- Drives a mower's generator from the engine's crankshaft, under the cutter deck.
- Datum: the crankshaft's shoulder, measured downwards. The shaft is 25 mm with an 8 x 7 mm key.
- The cutter's adapter follows on the same shaft. Its 42 mm end face is 25 mm down, and one end bolt clamps the whole stack against the shoulder.
- Belt: section A, 13 x 8 mm, with its middle 9 mm down.
- The generator's pulley has a pitch diameter of 71 mm and should turn about 1.6 times as fast as the engine.
- The engine runs at 3000 rpm. The belt carries about 2 kW.
- Dust and damp grass get in.

For a 1.6:1 step-up to a 71 mm pulley, the pitch diameter is 112 mm. At 3000 rpm the belt then runs at 17.6 m/s, and 2 kW needs only 114 N of pull.

The pulley also acts as a spacer in the clamped stack, so its length is exactly 25 mm. The rim takes the upper 18 mm, which puts the groove's middle 9 mm below the shoulder. The remaining 7 mm is a 44 mm hub that covers the adapter's face.

I turn it from C45 bar in one piece, with the section solid from bore to groove. The groove has 34° flanks, the standard angle for an A belt on this diameter, and is 12 mm deep, so the belt wedges on its sides and never touches the floor. The 8 mm keyway is broached right through. Zinc plating keeps rust off the flanks, and the fits are masked.

The model, in build123d:

```python
"""Engine pulley. z runs up from its lower end, which meets the cutter's adapter; the crankshaft's shoulder is at z = 25."""

import math
from build123d import *

SHAFT = 25
KEY_WIDE = 8
KEY_WAY = 3.3
DECK_TOP = 220
CRANK_SHOULDER = -13
BELT_WIDE = 13
BELT_CORD = 3.3
PULLEY_PITCH = 112
GROOVE_ANGLE, GROOVE_DEEP = 34, 12  # ISO 4183 groove A, datum width 11, for pulleys up to 118
PULLEY_LONG, PULLEY_RIM, PULLEY_HUB = 25, 18, 44
LEAD_IN = 0.5
PULLEY_Z = DECK_TOP + CRANK_SHOULDER - PULLEY_LONG
BELT_Z = PULLEY_Z + PULLEY_LONG - PULLEY_RIM / 2


def outline(points, radius=0):
    """A polygon with its corners rounded."""
    area = sum(a[0] * b[1] - a[1] * b[0] for a, b in zip(points, points[1:] + points[:1]))
    with BuildSketch(mode=Mode.PRIVATE) as shape:
        Polygon(*(points if area > 0 else points[::-1]), align=None)
        if radius:
            fillet(shape.vertices(), radius)
    return shape.sketch


def turned(profile):
    """A body of revolution about z from its half section (radius, z)."""
    with BuildPart(mode=Mode.PRIVATE) as body:
        with BuildSketch(Plane.XZ):
            add(outline(profile))
        revolve(axis=Axis.Z)
    return body.part


def keyway():
    with BuildSketch(mode=Mode.PRIVATE) as slot:
        Rectangle(SHAFT / 2 + KEY_WAY, KEY_WIDE, align=(Align.MIN, Align.CENTER))
    return slot.sketch


def keyed_bore(long):
    """A bore for the 25 shaft, from its upper end down, with a lead-in at both."""
    r = SHAFT / 2
    return [(r + LEAD_IN, long), (r, long - LEAD_IN), (r, LEAD_IN), (r + LEAD_IN, 0)]


def v_groove(pitch, middle):
    """The rim of a pulley for an A belt, upward."""
    r, mouth = pitch / 2 + BELT_CORD, BELT_WIDE / 2
    floor = mouth - GROOVE_DEEP * math.tan(math.radians(GROOVE_ANGLE / 2))
    return [(r, middle - PULLEY_RIM / 2), (r, middle - mouth), (r - GROOVE_DEEP, middle - floor), (r - GROOVE_DEEP, middle + floor), (r, middle + mouth), (r, middle + PULLEY_RIM / 2)]


with BuildPart() as pulley:
    add(turned(keyed_bore(PULLEY_LONG) + [(PULLEY_HUB / 2, 0), (PULLEY_HUB / 2, PULLEY_LONG - PULLEY_RIM)] + v_groove(PULLEY_PITCH, BELT_Z - PULLEY_Z)))
    with BuildSketch():
        add(keyway())
    extrude(amount=PULLEY_LONG, mode=Mode.SUBTRACT)

result = pulley.part
```
